Base on a robot's back to which a scanner module is locked by hand, without play. Millimetres from the ground under the robot's middle: y to the tail, z up.

- Sits on the plastic hull at z 88, in a recess 70×60 centred at y 41. M4 screws at (±29.5,17) into the hull and (±28,64) into metal pillars.
- The module's foot, 52×34 at y 53, rests at z 94.5. It has a pocket 34 wide, from y 44 to 65.6, clear up to z 118. At the bottom a rear lip with a 45° ramp narrows the pocket to y 62.5.
- The foot is lowered 3 mm too far back, then drawn forward by an M8 screw in its front wall. The screw's axis is at z 106.5, and its 90° point presses toward the tail.
- The screw must pull the front of the foot down, the ramp the rear.
- 3 kg carried; 200 N push at z 233.
- Outdoors. 150 a year.

Plate and post are milled from one piece of 6061-T6 and anodised, so no joint between the two can work loose.

The post is 33.4 mm wide, 0.3 mm less than the pocket on each side, and 17.5 mm long, so the 18.5 mm opening passes over it. At its rear foot a 3.5 mm undercut at 45° forms the hook for the lip. In its front is a 90° conical seat at z 106, half a millimetre below the screw. The point therefore bears on the upper flank and forces the foot down.

The push gives 200 × 138.5 = 28 N m at the post's neck, which is 14 mm thick: about 30 MPa.

The plate is 68 × 58 × 6.5 mm. The rear screws lie partly under the foot, so they are countersunk. A 3.5 mm deep relief under the front saves weight.

CAD program (OpenSCAD, mm):

```openscad
// Dock.

$fn = 96;
eps = 0.01;

AXLE_Y = 93;  // half the wheelbase
M4_CLEAR = 4.5;
DOCK_W = 68;
DOCK_L = 58;
DOCK_Y = 41;
DOCK_Z = 88;
DOCK_T = 6.5;
DOCK_R = 5;
DOCK_SCREWS = [for (s = [1, -1]) [s * 29.5, 17]];
DOCK_RELIEF = [46, 30, 7.5];  // under its front, to save weight
DOCK_RELIEF_Y = 30;
DOCK_RELIEF_DEEP = 3.5;
DOCK_PILLAR_X = 28;
DOCK_SINK = 9.2;
SHELF_HOLE_Y = 29;
FOOT_Z = DOCK_Z + DOCK_T;
POST_W = 33.4;
POST_Y = [47.5, 65];
POST_TOP = 112;
POST_R = 5;
POST_LEAD_IN = 1;
HOOK = 3.5;
HOOK_W = 22;
HOOK_FLANK = 9;
CONE_Z = 106;
CONE_D = 9;
CONE_TIP = 2.5;
CONE_DEEP = 6;

DOCK_PILLARS = [for (s = [1, -1]) [s * DOCK_PILLAR_X, AXLE_Y - SHELF_HOLE_Y]];

module rounded_rectangle(w, l, r) {
    offset(r) square([w - 2 * r, l - 2 * r], center = true);
}

// A hole down from the origin, with a 90 degree countersink
module countersunk_hole(d, sink_d, deep) {
    translate([0, 0, -deep])
        cylinder(h = deep + eps, d = d);
    translate([0, 0, -sink_d / 2])
        cylinder(h = sink_d / 2 + eps, r1 = 0, r2 = sink_d / 2 + eps);
}

module post_outline() {
    hull() {
        for (s = [1, -1])
            translate([s * (POST_W / 2 - POST_R), POST_Y[0] + POST_R])
                circle(POST_R);
        polygon([
            [POST_W / 2, POST_Y[1] - HOOK_FLANK],
            [HOOK_W / 2, POST_Y[1]],
            [-HOOK_W / 2, POST_Y[1]],
            [-POST_W / 2, POST_Y[1] - HOOK_FLANK]
        ]);
    }
}

module post() {
    difference() {
        hull() {
            translate([0, 0, FOOT_Z - eps])
                linear_extrude(POST_TOP - POST_LEAD_IN - FOOT_Z + eps)
                    post_outline();
            translate([0, 0, POST_TOP - eps])
                linear_extrude(eps)
                    offset(delta = -POST_LEAD_IN) post_outline();
        }
        // the slope under the hook
        rotate([90, 0, 90])
            linear_extrude(2 * POST_W, center = true)
                polygon([
                    [POST_Y[1] - HOOK - 2 * eps, FOOT_Z - 2 * eps],
                    [POST_Y[1] + eps, FOOT_Z - 2 * eps],
                    [POST_Y[1] + eps, FOOT_Z + HOOK + eps]
                ]);
        translate([0, POST_Y[0], CONE_Z])
            rotate([90, 0, 0])
                countersunk_hole(CONE_TIP, CONE_D, CONE_DEEP);
    }
}

module plate() {
    difference() {
        translate([0, DOCK_Y, DOCK_Z])
            linear_extrude(DOCK_T)
                rounded_rectangle(DOCK_W, DOCK_L, DOCK_R);
        translate([0, DOCK_RELIEF_Y, DOCK_Z - eps])
            linear_extrude(DOCK_RELIEF_DEEP + eps)
                rounded_rectangle(DOCK_RELIEF[0], DOCK_RELIEF[1], DOCK_RELIEF[2]);
        for (p = DOCK_SCREWS)
            translate([p[0], p[1], DOCK_Z - eps])
                cylinder(h = DOCK_T + 2 * eps, d = M4_CLEAR);
        for (p = DOCK_PILLARS)
            translate([p[0], p[1], FOOT_Z])
                countersunk_hole(M4_CLEAR, DOCK_SINK, DOCK_T + eps);
    }
}

union() {
    post();
    plate();
}
```
